This part closes the front of a shop robot's head, which shoppers look at and touch. All heights are measured up the head's leaning front, from a datum line; sideways sizes are from its middle.

- A white rear shell in the shape of an arch ends 11 mm behind the front face. It is 178 mm high and about 460 mm wide at its feet. The cap must continue its outline.
- The arch's two feet run down to -70, where they meet the posts, and curve to the rear on the way.
- A touch display, 165 x 104 mm, is centred at 102 and stands flush with the front.
- A camera looks out at 24; its lenses span 73 mm.
- Four M4 posts end 3 mm behind the front face, at ±180, height 30, and ±125, height 120.
- Pressure on the display goes into a frame, not into this part.
- 100 a year, indoors.

A wide, shallow skin at 100 a year is a case for vacuum forming in white ABS. An injection mould of this size would hardly be used. The sheet is drawn over a raised tool, because the inside has to meet the four posts; any change in thickness then shows only outside, where it does no harm.

The wall is 3 mm, which fills the space between posts and front face. The sides have 3 degrees of draft to leave the tool, and the front edge is rounded to 5 mm. The rim follows the rear shell's outline and stops 0.4 mm short of it, so the two never fight over the joint. Both feet curve back toward the posts as part of the same draw. The bend starts at -38 with a radius of 90 mm. At -70 it has gone back only 6 mm, short of the rim at 10.6 mm, so the cap closes the rear shell's feet down to their ends.

The windows are routed afterwards. The display's is 166 x 105 mm, 0.5 mm clear all round, and the camera's 84 x 22 mm. The M4 screws pass through 4.5 mm holes.

CAD program (build123d, mm):

```python
"""Face cap. x runs to the rear, y sideways from the middle, and z up the head's front from the datum line. The front face lies at x = 3."""

import functools
import math
from build123d import *

sin, cos, tan = (lambda angle, f=f: f(math.radians(angle)) for f in (math.sin, math.cos, math.tan))
X = Vector(1, 0, 0)
SIDES = (-1, 1)  # left, right; also front, rear
CLEAR = {3: 3.4, 4: 4.5, 5: 5.5, 6: 6.6, 8: 9, 10: 10.5}
HATCH_CORNER = 6
CAMERA_WINDOW = (84, 22)
HEAD_T = 3
FACE_X, PARTING_X, PARTING_GAP, ROOT_X, SEAM_Z, ROOT_Z = 3, 14, 0.4, 6, -70, -78
ARCH_FRONT = [(230, ROOT_Z), (230, -10), (230, 62), (205, 178), (0, 178)]
ARCH_REAR = [(125, 214, ROOT_Z), (70, 214, 40), (88, 216, 38), (102, 213, 171), (102, 0, 171)]  # Bezier of the rear edge
ARCH_THICK = (21.5, 30)
ARCH_BEVEL = (12, 5)
ARCH_DRAFT = 3  # inside and outside, from the parting on
KEEL_X = 60
KEEL_DRAFT = 3
TOUCH = (165, 104)
TOUCH_Z = 102
FACE_SCREWS = [(s * y, z) for s in SIDES for y, z in ((180, 30), (125, 120))]
FACE_KNEE, FACE_EDGE, FACE_DRAFT = -38, 5, 3


def across_head(x):
    """The plane across the head at that depth, with the head's y and z as its own x and y."""
    return Plane.YZ.offset(x)


def front_outline():
    """The right half of the arch's front outline, from the leg to the top."""
    return Edge.make_bezier(*[(ROOT_X, y, z) for y, z in ARCH_FRONT])


def face_outline(x, depth):
    """The cap's outline at that x: the head's own at the parting, and narrower toward the front."""
    half, depth = front_outline(), depth + (PARTING_X - x) * tan(FACE_DRAFT)
    inset = depth + (PARTING_X - ROOT_X) * tan(ARCH_DRAFT)
    points = [half @ (k / 12) - (half % (k / 12)).cross(X) * inset for k in range(13)]
    leg = ARCH_REAR[0][1] - ARCH_THICK[0] - (ARCH_REAR[0][0] - ARCH_BEVEL[0] - PARTING_X) * tan(ARCH_DRAFT) + depth
    jaw = (PARTING_X - KEEL_X) * tan(KEEL_DRAFT) + depth
    with BuildSketch(across_head(x)) as section:
        with BuildLine():
            outline = Spline([(-p.Y, p.Z) for p in points[:-1]] + [(p.Y, p.Z) for p in points[::-1]], tangents=[(0, 1), (0, -1)])
            Polyline(outline @ 1, (leg, ROOT_Z), (leg, jaw), (-leg, jaw), (-leg, ROOT_Z), outline @ 0)
        make_face()
    return section.sketch


@functools.cache
def face_body(depth):
    """The shallow cap that closes the head's front, at a depth under its skin. Its legs bend to the rear at their lower ends."""
    with BuildPart() as body:
        loft([face_outline(x, depth) for x in (0, PARTING_X + 14)], ruled=True)
        with BuildSketch(Plane.XZ):
            with BuildLine():
                knee = JernArc((FACE_X + depth, FACE_KNEE), (0, -1), 90 - depth, 35)
                Polyline(knee @ 1, (40, (knee @ 1).Y), (40, 200), (FACE_X + depth, 200), knee @ 0)
            make_face()
        extrude(amount=240, both=True, mode=Mode.INTERSECT)
        front = body.edges().filter_by(lambda e: e.bounding_box().max.X < PARTING_X + 2)
        fillet(front - front.filter_by(Axis.Y).filter_by_position(Axis.Z, ROOT_Z - 1, FACE_KNEE + 1), FACE_EDGE - depth)
    return body.part


EYE_WINDOW_Z, TOUCH_WINDOW = 24, (TOUCH[0] + 1, TOUCH[1] + 1, 4)

with BuildPart() as cap:
    add(face_body(0))
    add(face_body(HEAD_T), mode=Mode.SUBTRACT)
    split(bisect_by=across_head(PARTING_X - PARTING_GAP), keep=Keep.BOTTOM)
    split(bisect_by=Plane.XY.offset(SEAM_Z))
    with BuildSketch(across_head(FACE_X)):
        with Locations((0, TOUCH_Z)):
            RectangleRounded(*TOUCH_WINDOW)
        with Locations((0, EYE_WINDOW_Z)):
            RectangleRounded(*CAMERA_WINDOW, HATCH_CORNER)
        with Locations(FACE_SCREWS):
            Circle(CLEAR[4] / 2)
    extrude(amount=HEAD_T + 0.5, mode=Mode.SUBTRACT)

result = cap.part
```
